Please design the deck of a small two-wheel teaching robot; 20,000 a year. Datum: centre line above the drive axle, x forward.

- Drive hangers, 12 x 3 mm in plan, at x = -20.6: y = ±26.7 drop in from above; y = ±48.5 slide in from the side and grip the deck's edge in a 3.3 mm gap.
- Tyres: beyond y = ±53, for x within ±32.5.
- Caster: four M3 screws, 24 (x) by 30, about x = -115.5.
- Cell holder: M3 screws at x = -67.5, y = ±23.25; its two 1.3 mm leads go down at x = -61, y = -37.5.
- Switch: opening 13.5 x 8.5 at x = -27.
- Sensors, 6 (x) by 14, pass at x = 0, y = ±21.3, over discs 2.5 mm thick that rise 0.5 mm into the deck.

It carries 500 g, indoors. Users bolt boards on, most at the nose, and hole patterns change yearly. Our moulding presses stop at 100 mm.

The deck is longer than the moulding presses take and its holes change yearly, so I laser-cut it from acrylic sheet. The hangers' 3.3 mm gap sets 3 mm thickness.

The body is 100 mm wide, 3 mm clear of each tyre. Ahead of the tyres it steps out to 150 mm for sensors. The step is at x = 41, 8.5 mm ahead of the tyres in plan.

Inner hangers get closed slots and outer ones open edge notches, both 12.3 mm long for 0.3 mm of play. At each sensor two slots cross: 18.5 x 5.2 mm clears the disc and 6.6 x 14.6 mm passes the sensor. The holder's screws get slots 14 mm long, which leaves about 1 mm of sideways adjustment.

With 5 N midway over the 95 mm between hangers and caster, the moment is 119 N·mm. Some 66 mm of width remains there, so the stress is 1.2 MPa. Boards at the nose load the deck more: 5 N at the foremost holes, x = 71, gives 355 N·mm at x = 0. The sensor openings and five holes leave 55 mm of width there, so the stress is 4.3 MPa, still far below the 70 MPa or so at which acrylic breaks. The rest is mostly 3.2 mm holes and slots for boards and ties, with a 19 mm hole in the nose.

The part in FreeCAD (millimetres):

```python
"""Plate."""

import math
import FreeCAD as App
import Part
from FreeCAD import Vector

SIDES = (1, -1)
cut_play = 0.3
m3_hole = 3.2
m3_loose = 3.4
sheet_t = 3
body_w, nose_w = 100, 150
nose_x, shoulder_x, tail_corner_x, tail_x = 76, 41, -122.5, -134
nose_r, nose_sweep, tip_corner_r, tail_corner_r = 135, 25, 1, 4
nose_hole_x, nose_hole_d = 45, 19
nose_slot_x, nose_slot_l, nose_slot_w = 63, 61, 3.5
wing_slot = ((61, 37.5), (46.5, 63.5))
tie_slot_l, tie_slot_w, tie_slot_pitch = 8.5, 4, 8.2
nose_ties, tail_ties = (41, 33), (-84.3, 41)
cross_y, cross_l, cross_w = 21.3, 18.5, 5.2
reader_span, reader_w = 14.6, 6.6  # passes a 14 x 6 sensor
edge_hole_y, edge_hole_xs = 46.5, (-39, -44.5, -55, -69, -119)
centre_hole_pitch = 14
spare_holes = ((71, 7), (63.5, 47), (60.5, 53), (56.5, 59), (57, 24), (46.5, 53), (33, 42), (27, 40), (21, 24),
               (0, 11), (0, 33), (-114, 21), (-126, 28.5), (-128, 7))
lead_hole, lead_hole_d = (-61, 37.5), 4.5
wide_holes = ((16, 33.5), (-30.5, 14.5), lead_hole)
holder_slot_y, holder_slot_l = 19, 14
stem_w = 12
case_w = 18.8
case_y = body_w / 2 - sheet_t - case_w / 2
mount_x = -20.6
swivel_x = -115.5
caster_pitch_x = 24
caster_pitch_y = 30
holder_x = -67.5
switch_x, switch_hole_l, switch_hole_w = -27, 13.5, 8.5


def mirrored(*points):
    return [(x, side * y) for x, y in points for side in SIDES]


def block(x, y, length, width):
    return Part.makeBox(length, width, sheet_t, Vector(x - length / 2, y - width / 2, 0))


def slot(start, end, width):
    """Slot between the centres of its two round ends."""
    a, b = Vector(*start, 0), Vector(*end, 0)
    along = (b - a).normalize() * (width / 2)
    left = Vector(-along.y, along.x, 0)
    wire = Part.Wire([
        Part.LineSegment(a - left, b - left).toShape(),
        Part.Arc(b - left, b + along, b + left).toShape(),
        Part.LineSegment(b + left, a + left).toShape(),
        Part.Arc(a + left, a - along, a - left).toShape(),
    ])
    return Part.Face(wire).extrude(Vector(0, 0, sheet_t))


def hole(x, y, diameter):
    return Part.makeCylinder(diameter / 2, sheet_t, Vector(x, y, 0))


def corner_edges(shape, x, y):
    return [e for e in shape.Edges
            if abs(e.CenterOfMass.x - x) < 1e-3 and abs(abs(e.CenterOfMass.y) - y) < 1e-3]


# outline: the bow runs on into a tangent arc at each end
sweep = math.radians(nose_sweep)
bow_end = Vector(nose_x - nose_r + nose_r * math.cos(sweep), nose_r * math.sin(sweep), 0)
tip = Vector(shoulder_x, nose_w / 2, 0)
chord = tip - bow_end
chord_dir = Vector(chord).normalize()
to_middle = Vector(-math.sin(sweep), math.cos(sweep), 0) + chord_dir
arc_middle = bow_end + to_middle * (chord.Length / 2 / to_middle.dot(chord_dir))

bow_start = Vector(bow_end.x, -bow_end.y, 0)
low_tip = Vector(tip.x, -tip.y, 0)
low_middle = Vector(arc_middle.x, -arc_middle.y, 0)
shoulder = Vector(shoulder_x, body_w / 2, 0)
low_shoulder = Vector(shoulder_x, -body_w / 2, 0)
tail = Vector(tail_corner_x, body_w / 2, 0)
low_tail = Vector(tail_corner_x, -body_w / 2, 0)

outline = Part.Wire([
    Part.Arc(bow_start, Vector(nose_x, 0, 0), bow_end).toShape(),
    Part.Arc(bow_end, arc_middle, tip).toShape(),
    Part.LineSegment(tip, shoulder).toShape(),
    Part.LineSegment(shoulder, tail).toShape(),
    Part.Arc(tail, Vector(tail_x, 0, 0), low_tail).toShape(),
    Part.LineSegment(low_tail, low_shoulder).toShape(),
    Part.LineSegment(low_shoulder, low_tip).toShape(),
    Part.Arc(low_tip, low_middle, bow_start).toShape(),
])
plate = Part.Face(outline).extrude(Vector(0, 0, sheet_t))
plate = plate.makeFillet(tip_corner_r, corner_edges(plate, shoulder_x, nose_w / 2))
plate = plate.makeFillet(tail_corner_r, corner_edges(plate, tail_corner_x, body_w / 2))

# bracket slots and notches, switch opening, encoder crosses
cuts = []
for x, y in mirrored((mount_x, case_y - (case_w + sheet_t) / 2), (mount_x, case_y + (case_w + sheet_t) / 2)):
    cuts.append(block(x, y, stem_w + cut_play, sheet_t + cut_play))
cuts.append(block(switch_x, 0, switch_hole_l, switch_hole_w))
for x, y in mirrored((0, cross_y)):
    cuts.append(block(x, y, cross_l, cross_w))
    cuts.append(block(x, y, reader_w, reader_span))
plate = plate.cut(cuts)

# slots for sensors, ties and the holder
cuts = [slot((nose_slot_x, -nose_slot_l / 2), (nose_slot_x, nose_slot_l / 2), nose_slot_w)]
for side in SIDES:
    inner, outer = ((x, side * y) for x, y in wing_slot)
    cuts.append(slot(inner, outer, nose_slot_w))
for x, y in mirrored(nose_ties):
    for i in (-1, 0, 1):
        cuts.append(block(x, y + i * tie_slot_pitch, tie_slot_l, tie_slot_w))
for x, y in mirrored(tail_ties):
    for i in (-1, 0, 1):
        cuts.append(block(x + i * tie_slot_pitch, y, tie_slot_w, tie_slot_l))
holder_reach = (holder_slot_l - m3_loose) / 2
for x, y in mirrored((holder_x, holder_slot_y)):
    cuts.append(slot((x, y - holder_reach), (x, y + holder_reach), m3_loose))
plate = plate.cut(cuts)

cuts = [hole(nose_hole_x, 0, nose_hole_d)]
for x, y in mirrored(*wide_holes):
    cuts.append(hole(x, y, lead_hole_d))
for x, y in mirrored(*spare_holes, *((x, edge_hole_y) for x in edge_hole_xs)):
    cuts.append(hole(x, y, m3_hole))
for i in (-1, 0, 1):
    cuts.append(hole(i * centre_hole_pitch, 0, m3_hole))
for x, y in mirrored((swivel_x - caster_pitch_x / 2, caster_pitch_y / 2),
                     (swivel_x + caster_pitch_x / 2, caster_pitch_y / 2)):
    cuts.append(hole(x, y, m3_hole))
plate = plate.cut(cuts)

result = plate.removeSplitter()
Part.show(result)
```
